This plate joins three rods of an air slide and carries the tool. Across from the centre, guide rods at ±20.5 mm have 7.97 mm spigots 5.8 mm long, 9.94 mm shoulders and M4 threads; their pitch may differ from the plate's by 0.11 mm. The piston rod, 5.96 mm across with an M3 thread, ends at the centre, 2 mm ahead of the shoulders. One spigot is locked by a 7.9 mm round cotter drawn in by an M4 screw from the plate's end, on a line 7 mm above the spigot's axis; it spreads with about 2 kN. Tools use four M4 holes, 20 by 16 mm, two diagonal ones with 7 mm sleeves. The piston pushes with 113 N, and stops bring 310 N. 3,000 a year.

The plate is 58 x 26 x 10 mm, milled from C45 flat bar and zinc plated. The cotter's 8 mm bore leaves only 1 mm to the front and back faces and 2 mm to the top, with 2 kN spreading it. That calls for steel.

The locked rod has a round 8 mm seat, 6.1 mm deep, so its shoulder lands before its end does. A countersunk screw draws it in.

The other rod's seat is a slot, 0.3 mm longer along the pitch. Its 0.16 mm each way covers the 0.11 mm of pitch error. The screw there bears flat in an 8.2 mm counterbore, because a countersunk head would pull the rod off its line.

The piston rod stands in a 6.5 mm recess with a 3.4 mm hole for its M3 screw, and so finds its own line too. The tool threads go right through, and the sleeve recesses are 1.6 mm deep.

The part in CadQuery (millimetres):

```python
"""Yoke."""

import cadquery as cq

TAP_DRILL = {3: 2.5, 4: 3.3, 5: 4.2}
CLEARANCE = {3: 3.4, 4: 4.5}
COUNTERBORE = {3: (6.5, 3.4), 4: (8, 4.4)}  # diameter, depth
SUNK_HEAD = 8.96  # ISO 10642, M4
BREAK = 0.3  # chamfer on mouths and edges
GUIDE_X = 20.5
ROD_THREAD = 3
SPIGOT = 8
YOKE_W, YOKE_H, YOKE_T, YOKE_R, YOKE_EDGE = 58, 26, 10, 1.2, 0.4
SCREW = 4  # thread of the guide rod, cotter and tool screws
SPIGOT_SEAT_DEPTH = 6.1
FLOAT, FLOAT_BORE, FLOAT_BORE_DEPTH = 0.3, 8.2, 2.3  # the second rod's seat is a slot, longer by FLOAT, under a flat-bearing screw
ROD_RECESS, ROD_RECESS_DEPTH = 6.5, 2
COTTER_Y, COTTER_BORE = 7, 8  # in the +X end; the far end is plain
COTTER_BORE_DEPTH, COTTER_THREAD_DEPTH, COTTER_DRILL_DEPTH = 8, 14.7, 15.8
TOOL_PITCH_X, TOOL_PITCH_Y = 20, 16  # four M4 holes
SLEEVE, SLEEVE_DEPTH = 7, 1.6  # recesses for ZBH-7 centring sleeves
TOOL_HOLES = [(x * TOOL_PITCH_X / 2, y * TOOL_PITCH_Y / 2) for x, y in ((1, 1), (-1, -1), (-1, 1), (1, -1))]
SLEEVE_HOLES = TOOL_HOLES[:2]


def seat(d, depth, lead=BREAK):
    """The room of a flat-bottomed seat with a lead-in, along +Z."""
    return (
        cq.Workplane("XZ")
        .polyline([(0, 0), (d / 2 + lead, 0), (d / 2, lead), (d / 2, depth), (0, depth)])
        .close()
        .revolve(360, (0, 0), (0, 1))
    )


yoke = (
    cq.Workplane("XY")
    .box(YOKE_W, YOKE_H, YOKE_T, centered=(True, True, False))
    .edges("|Z")
    .fillet(YOKE_R)
    .faces("|Z")
    .edges()
    .chamfer(YOKE_EDGE)
)

# First guide rod: a bored seat behind, a countersunk screw in front
yoke = (
    yoke.cut(seat(SPIGOT, SPIGOT_SEAT_DEPTH).rotate((0, 0, 0), (1, 0, 0), 180).translate((GUIDE_X, 0, YOKE_T)))
    .faces("<Z")
    .workplane(origin=(GUIDE_X, 0, 0))
    .cskHole(CLEARANCE[SCREW], SUNK_HEAD, 90)
)

# Second guide rod: a slot along the pitch, in which it takes the line of its bushes
slot_mouth = cq.selectors.BoxSelector((-GUIDE_X - 5, -5, YOKE_T - 0.1), (-GUIDE_X + 5, 5, YOKE_T + 0.1))
yoke = (
    yoke.faces(">Z")
    .workplane(origin=(-GUIDE_X, 0, 0))
    .slot2D(FLOAT + SPIGOT, SPIGOT)
    .cutBlind(-SPIGOT_SEAT_DEPTH)
    .faces(">Z")
    .edges(slot_mouth)
    .chamfer(BREAK)
    .faces("<Z")
    .workplane(origin=(-GUIDE_X, 0, 0))
    .cboreHole(CLEARANCE[SCREW], FLOAT_BORE, FLOAT_BORE_DEPTH)
)

# Piston rod: loose in its recess, so that it finds its own line
yoke = (
    yoke.cut(seat(ROD_RECESS, ROD_RECESS_DEPTH).rotate((0, 0, 0), (1, 0, 0), 180).translate((0, 0, YOKE_T)))
    .faces("<Z")
    .workplane(origin=(0, 0, 0))
    .cboreHole(CLEARANCE[ROD_THREAD], *COUNTERBORE[ROD_THREAD])
)

# Tool face
yoke = yoke.faces("<Z").workplane(origin=(0, 0, 0)).pushPoints(TOOL_HOLES).hole(SCREW)
for x, y in SLEEVE_HOLES:
    yoke = yoke.cut(seat(SLEEVE, SLEEVE_DEPTH).translate((x, y, 0)))

# The first rod's cotter hole, in the narrow end
cotter = (YOKE_W / 2, COTTER_Y, YOKE_T / 2)
yoke = (
    yoke.faces(">X")
    .workplane(origin=cotter)
    .cboreHole(SCREW, COTTER_BORE, COTTER_BORE_DEPTH, COTTER_THREAD_DEPTH)
    .faces(">X")
    .workplane(origin=cotter)
    .hole(TAP_DRILL[SCREW], COTTER_DRILL_DEPTH)
    .faces(">X")
    .edges("%CIRCLE")
    .chamfer(0.1)
)

result = yoke
```
